An upright plate carries the spindle barrel of a tracked wire saw in wet slurry, 200 a year; x runs rearward and z up, in mm, from the floor below the spindle. The barrel meets the right face at (0, 510) with six M8 screws on a 118 mm circle, a bearing cap's 100 mm spigot enters it from the left, and the wire pulls forward with 2,260 N, 58 mm outside the left face. The plate joins a cross tube at x 68 to 118, z 160 to 200, a tube along its left face behind that, a cross wall at x = 349 from z = 160 up, and a 45° roller arm at the top front corner; it closes a belt cover that starts at x = -160 and spans z 335 to 662, with M6 screws at (-144, 500) and (175, 646), takes a 1.8 kN chain leg at the top rear, and clears a hood at x = 347 above z = 392.

The plate must hold the spindle true and also tie the front of the frame together. I laser-cut it from 12 mm S235. The 100 mm bore and its six 9 mm holes are machined in one setting before welding, because the welded frame cannot be bored.

- The lower edge is notched round the cross tube and follows the frame back to the cross wall, which gives long welds.
- Above z = 388 the rear edge steps back to x = 345, 2 mm clear of the hood.
- The front edge at x = -165 laps the belt cover by 5 mm.
- The sloping top front corner follows the roller arm.
- The chain leg is shackled to a plain 40 mm hole. It leaves 14 mm of steel above, so the shear is 1,800 / (2 x 14 x 12) = 5.4 MPa. A keyhole with its slot below the eye would save the shackle, but the lift would pull a chain link out of the slot and up into the eye, where it can slip through.

Two 6.6 mm holes take the cover's screws, and there are two further 12 mm holes.

The part in CadQuery (millimetres):

```python
"""Head plate, drawn flat: y is the height above the floor, and z runs from the right face (z = 0) to the left."""

from math import cos, radians, sin
import cadquery as cq

WHEEL = (0, 510)
B22211 = (55, 100, 25)
BEAM = (40, 80, 4)
BEAM_Z = 120
BEAM_X = (68, 715)
CROSS = (50, 40, 3)
BEAM_TOP = BEAM_Z + BEAM[1] / 2
CROSS_TOP = BEAM_TOP + CROSS[1]
HEAVY_T = 12
HEAD_TOP = 767
HEAD_FRONT = -165
HEAD_REAR = 345
BULKHEAD_X = 349
BARREL_SCREWS = 6
BARREL_PCD = 118
SKIN = 2
HOOD_Z = (392, 744)
COVER_TOP = 662
COVER_FRONT = -160
LUG_HOLE = 14
LUGS = [((COVER_FRONT + SKIN + LUG_HOLE, 500), 0), ((175, COVER_TOP - SKIN - LUG_HOLE), -90)]  # screw and turn
CLEAR = {3: 3.4, 4: 4.5, 5: 5.5, 6: 6.6, 8: 9, 10: 11, 12: 13.5, 16: 17.5}  # ISO 273, medium


def polar(r, angle):
    return r * cos(radians(angle)), r * sin(radians(angle))


def bolt_circle(d, count, start=0):
    return [polar(d / 2, start + 360 * k / count) for k in range(count)]


def outline(points, thickness):
    """A polygon plate; a corner (x, y, r) is rounded."""
    body = cq.Workplane("XY").polyline([p[:2] for p in points]).close().extrude(thickness)
    for x, y, r in [p for p in points if len(p) == 3]:
        body = body.edges(cq.selectors.NearestToPointSelector((x, y, thickness / 2))).fillet(r)
    return body


HEAD_HOLES = [(-29, 742), (193, 273)]
BARREL_HOLES = [(WHEEL[0] + x, WHEEL[1] + z) for x, z in bolt_circle(BARREL_PCD, BARREL_SCREWS)]

notch = (BEAM_X[0], BEAM_X[0] + CROSS[0])
plate = outline([(-63, 179, 3), (notch[0], 179), (notch[0], CROSS_TOP), (notch[1], CROSS_TOP), (notch[1], BEAM_TOP), (BULKHEAD_X, BEAM_TOP),
                 (BULKHEAD_X, HOOD_Z[0] - 8), (HEAD_REAR, HOOD_Z[0] - 4), (HEAD_REAR, HEAD_TOP, 35), (-105, HEAD_TOP, 20), (HEAD_FRONT, 705, 20), (HEAD_FRONT, 396, 20)],
                HEAVY_T)

result = (
    plate.faces(">Z").workplane(origin=(0, 0, 0))
    .pushPoints([(307, 733)]).hole(2 * 20)  # for the shackle of a lifting chain
    .pushPoints(HEAD_HOLES).hole(2 * 6)
    .pushPoints([WHEEL]).hole(B22211[1])
    .pushPoints(BARREL_HOLES).hole(CLEAR[8])
    .pushPoints([hole for hole, _ in LUGS]).hole(CLEAR[6])
)
```
